A mower's front caster swivels on this stem, and the stem also reports when the mower is lifted. Heights are from the lower face of the lower bush, upward positive.

Two plain bushes with a 10 mm bore guide it. The lower one runs from 0 to 10, the upper one from 27 to 37. The caster's plastic fork is moulded round the stem's lower end, from -18 to -3. Standing on the ground, the stem pushes up against the lower bush. Lifted, it must drop by 6 mm and stay captive. A magnet, 6 mm across and 3 mm thick, rides on its top. With the stem up, the magnet's face must be 3 mm under a sensor at 50.5.

The load is 40 N upward, and up to 100 N sideways at the wheel's axle, 69.5 mm below the datum and 30 mm behind the stem's axis. It stands in rain and mud. We use 40,000 a year.

Sideways load sets the diameter. At the lower bush 100 N × 69.5 mm bends the stem, and when that load pulls backward, the upward load adds 40 N × 30 mm. With 9.9 mm that gives 8,150 / 95 = 86 MPa, well within stainless 304. The same 9.9 mm runs freely in the 10 mm bores. This steel also stands the mud and stays only weakly magnetic when cold formed, so it draws little of the magnet's field away from the sensor.

A collar of 14 mm, 3 mm thick, fills the space between fork and bush and carries the upward load. Near the top a groove, 8 mm in diameter, takes a retaining clip. It starts 6 mm above the upper bush, which is exactly the drop. A pocket of 6.1 x 3 mm in the end holds the magnet flush.

A smooth lower end would not be enough: the fork would grip it only by the plastic's shrinkage, which creep and damp relax, so the fork could turn on the stem or slip off when the mower is lifted. So a straight knurl of 1 mm pitch runs from -16 to -5, inside the fork, and keeps it from turning. Rolling raises its crests to 10.4 mm. A groove in its middle, 8.9 mm in diameter and 2 mm wide, keeps the fork from slipping off: its shoulder of 15 mm² carries 300 N at a mild 20 MPa in the plastic, and the fork and wheel weigh only a few newtons. Even if the stem took all the bending at the groove, 100 N × 60 mm + 40 N × 30 mm, it would see 7,200 / 69 = 104 MPa, about half of what soft 304 yields at.

At 40,000 a year, turning the collar out of 14 mm bar would waste half the steel. Heading forms collar and pocket from wire, and the knurl and both grooves are rolled.

The model, in CadQuery:

```python
"""Caster stem. z = 0 is the ground; the brief's datum, the lower face of the lower bush, is at z = 122."""

import math

import cadquery as cq

SHELF_Z = 158
CASTER_DROP = 6
STEM_D = 9.9
FORK_TOP = 119
TOWER_Z = 123
STEM_SPAN = (104, 169.5)
STEM_CLIP_Z = SHELF_Z + 1 + CASTER_DROP
BUSH = (10, 12, 10, 18, 1)  # ISO 3547 flanged bush: bore, outside, length, flange, its thickness
KNURL = (31, 9.4, 10.4)  # teeth, root and crest diameter
KNURL_SPANS = [(106, 110.5), (112.5, 117)]
FORK_GROOVE_D = 8.9  # of the groove between the knurl's two bands


def tube(bore, outside, z0, z1):
    return cq.Workplane("XY", origin=(0, 0, z0)).circle(outside / 2).circle(bore / 2).extrude(z1 - z0)


def knurl(z0, z1):
    """A band of straight teeth."""
    teeth, root, crest = KNURL
    points = []
    for k in range(teeth):
        for step, d in ((0, crest), (0.5, root)):
            angle = 2 * math.pi * (k + step) / teeth
            points.append((d / 2 * math.cos(angle), d / 2 * math.sin(angle)))
    return cq.Workplane("XY", origin=(0, 0, z0)).polyline(points).close().extrude(z1 - z0)


def stem_profile():
    r, (low, high), collar = STEM_D / 2, STEM_SPAN, TOWER_Z - BUSH[4]
    return [(0, low), (r, low), (r, FORK_TOP), (7, FORK_TOP), (7, collar), (r, collar), (r, high - 0.5), (r - 0.5, high), (3.05, high), (3.05, high - 3), (0, high - 3)]


stem = cq.Workplane("XZ").polyline(stem_profile()).close().revolve(360, (0, 0), (0, 1))
stem = stem.cut(tube(8, 12, STEM_CLIP_Z, STEM_CLIP_Z + 1.05))
# Inside the fork, a knurl keeps it from turning, and the groove left in the knurl's middle keeps it from slipping off
stem = stem.cut(tube(FORK_GROOVE_D, 12, KNURL_SPANS[0][0], KNURL_SPANS[-1][1]))
for span in KNURL_SPANS:
    stem = stem.union(knurl(*span))

result = stem
```
